A finger pulls this part to open the air valve in a sander's handle. Datum: u runs along the handle, v up toward it.

- Pivot: 2.5 mm pin across the handle at u 67, v −8.5.
- Handle: slot 5 mm wide, floor at v −3.5, closed at u 78. Its other end runs into the valve's bore, 12 mm across at u 44 and open below. The handle's underside lies at about v −10 to −13.
- Valve stem: 3.95 mm across at u 44, its end at v −6.5. It must move up 2.5 mm, against 20 N at first. At rest nothing may touch it, or the valve leaks.
- Valve bushing: face at v −4, 11.9 mm across round the stem; it may serve as the stop.

The pull should stay below 25 N at the finger pad's middle. Hands are oily and sometimes gloved. Quantity: 20,000 a year.

At this quantity an injection mould pays, and glass-filled nylon PA6-GF30 stands oil and is stiff enough. The mould parts in the plane of symmetry.

A 4.7 mm web swings in the 5 mm slot on a 2.7 mm hole. At rest its tail lies on the slot's floor, which holds the web about 0.8 mm clear of the stem. After 9 degrees the web meets the bushing's face, and the stem has moved 2.5 mm.

The finger pad is 9.5 mm wide and about 20 mm long, hollowed along its length. Its middle is 26 mm from the pivot and the stem 23 mm, so 20 N at the stem needs 20 × 23 / 26 = 18 N.

Recesses 1.1 mm deep on both sides thin the web to 2.5 mm, which keeps the moulded walls more even. The pad's sides have 1 degree of draft.

CAD program (CadQuery, mm):

```python
"""Trigger."""

import cadquery as cq

PIVOT_U = 67
PIVOT_V = -8.5
PIVOT_HOLE = 2.7
SHOE_W = 9.5
TRIGGER_T = 4.7
TRIGGER_FLOOR_V = -3.5
SHOE_FACE = [(32, -27.5), (41, -22.5), (51.5, -26)]
SHOE_BACK = [(54.5, -22.5), (42, -18.5), (31, -23.5)]
TRIGGER_WEB = [(39.5, -8.25), (54, -6), (67, -5), (71.5, TRIGGER_FLOOR_V), (73.5, TRIGGER_FLOOR_V), (73.5, -8), (69, -12),  # its nose swings within the valve's 12 mm bore
               (63.5, -14), (53, -22), (44, -20.5), (39.5, -20.5)]
WEB_RECESS, WEB_RECESS_DEPTH = [(44, -10), (62, -8), (62, -12.5), (53.5, -19), (44, -17)], 1.1  # on both sides

shoe_profile = (
    cq.Sketch()
    .arc(*SHOE_FACE)
    .segment(SHOE_FACE[-1], SHOE_BACK[0])
    .arc(*SHOE_BACK)
    .segment(SHOE_BACK[-1], SHOE_FACE[0])
    .assemble()
    .vertices()
    .fillet(1)
    .reset()
)
shoe = cq.Workplane("XZ").placeSketch(shoe_profile).extrude(SHOE_W / 2, both=True, taper=1)

web = (
    cq.Workplane("XZ")
    .polyline(TRIGGER_WEB)
    .close()
    .moveTo(PIVOT_U, PIVOT_V)
    .circle(PIVOT_HOLE / 2)
    .extrude(TRIGGER_T / 2, both=True)
)
part = shoe.union(web)

recess_profile = cq.Sketch().polygon([*WEB_RECESS, WEB_RECESS[0]]).vertices().fillet(1).reset()
for offset in (TRIGGER_T / 2 - WEB_RECESS_DEPTH, -TRIGGER_T / 2):
    recess = cq.Workplane("XZ").workplane(offset=offset).placeSketch(recess_profile).extrude(WEB_RECESS_DEPTH)
    part = part.cut(recess)

result = part
```
